A one-module household breaker needs a spring that presses its neutral contact closed.

- The contact arm and its lever turn on one axis. Distances run along the arm from that axis, and outward from the arm's outer face.
- The arm is 1.2 mm thick, with edges 1.5 mm above and below the axis. Its contact point is 19.5 mm out.
- A 3.2 mm round bar on the lever crosses above the arm, 5.8 mm out and 3.1 mm above the axis. It extends 3.3 mm outward.
- The spring holds the arm up against this bar. On closing, the arm stops and the lever turns on by about 6°, 9° at most. The contact force should then be about 4.5 N.
- A 4.2 mm hub surrounds the axis. The case wall is 3.5 mm outward.
- Indoor use, -5 to 40 °C. 500,000 a year.

The contact needs 4.5 N at 19.5 mm, so the spring must give 4.5 x 19.5 = 88 N·mm about the pivot. A torsion spring round the hub does this without taking length elsewhere. I form it from 0.9 mm spring steel wire.

The bending stress is 32 x 88 / (π x 0.9³) = 1,230 MPa. Curvature raises it by about 1.14, to some 1,400 MPa inside the coil.

The bore is 4.7 mm as wound and 4.5 mm once fitted, 0.15 mm clear of the hub all round. Load winds the coil tighter, so it needs that play. There are about 1.7 turns at 1 mm pitch, 2.6 mm over the wire. One more turn at this pitch would need 3.6 mm, and there are only 3.5 mm.

The short leg bears on the hub side of the lever's bar. The long leg runs out to 9.5 mm and ends in a 2.2 mm hook that passes under the arm's edge, so it cannot miss the thin blade.

The program draws the spring as wound. In the open breaker it sits with 102° between its legs. Wound to that shape it would lie slack there. With a third of each leg counted, 35.0 mm of wire bends, so the rate is 206,000 x 0.0322 / 35.0 = 190 N·mm per radian, or 3.3 N·mm per degree. The 6° of closing would then give only 20 N·mm, about 1 N at the contact. The full 88 N·mm takes 27°, so 21° must be there before the contacts meet. So the free angle is 102 - 21 = 81° between the legs, and fitting the spring turns the long leg on by the 21°. The free bore is 4.7 mm: the coil turns through 621° when free and 642° when fitted, which narrows it by 5.6 x 21 / 642 = 0.18 mm, to 4.5 mm. Wound at 4.5 mm, it would have only 0.04 mm of play round the hub with the contacts closed, and could bind.

The part in CadQuery (millimetres):

```python
"""Neutral contact spring, drawn as wound; fitting it in the open breaker turns its long leg on by PRELOAD.

The pivot is the Z axis, the arm runs toward -X and up is +Y. Z = 0 is the middle of the short leg's wire;
Z rises inward, and the arm's outer face is at Z = 2.8.
"""

from math import acos, atan2, cos, degrees, hypot, radians, sin
import cadquery as cq

CROSSBAR = (-5.8, 3.1)
PRELOAD = 21  # degrees from the wound shape to the fitted one


def polar(r, angle, z=0):
    return cq.Vector(r * cos(radians(angle)), r * sin(radians(angle)), z)


def bearing(point):
    return degrees(atan2(point[1], point[0])) % 360


def wrap(point, reach, end):
    """Where a coil's first (end = 1) or last leg (-1) leaves it, to pass a point that lies so far out from the axis."""
    return bearing(point) + end * degrees(acos(reach / hypot(*point)))


# The legs are placed as fitted, on a coil of radius 2.7; r and PRELOAD then give the spring as wound.
CONTACT_SPRING = dict(wire=0.9, r=2.8, pitch=1,
                      angles=(wrap(CROSSBAR, 4.75, 1), wrap((-9.5, -1.97), 2.7, -1) + 720 - PRELOAD),
                      legs=(5.6, 9.3), hook=2.2, bend=1.4)


def wound(wire, r, pitch, angles, legs, hook, bend):
    """A coil with a straight first leg and a last leg that hooks toward +Z."""
    rise = pitch * (angles[1] - angles[0]) / 360
    coil = cq.Wire.makeHelix(pitch, rise, r).rotate(cq.Vector(0, 0, 0), cq.Vector(0, 0, 1), angles[0])

    first_root = polar(r, angles[0])
    first_tip = first_root + polar(legs[0], angles[0] - 90)

    last_root = polar(r, angles[1], rise)
    out = polar(1, angles[1] + 90)
    last_tip = last_root + out * legs[1]
    bend_start = last_tip - out * bend
    bend_end = last_tip + cq.Vector(0, 0, bend)

    path = cq.Wire.assembleEdges([
        cq.Edge.makeLine(first_tip, first_root),
        *coil.Edges(),
        cq.Edge.makeLine(last_root, bend_start),
        cq.Edge.makeTangentArc(bend_start, out, bend_end),
        cq.Edge.makeLine(bend_end, last_tip + cq.Vector(0, 0, hook)),
    ])
    return (
        cq.Workplane(cq.Plane(origin=first_tip, normal=first_root - first_tip))
        .circle(wire / 2)
        .sweep(path, transition="transformed")
    )


result = wound(**CONTACT_SPRING)
```
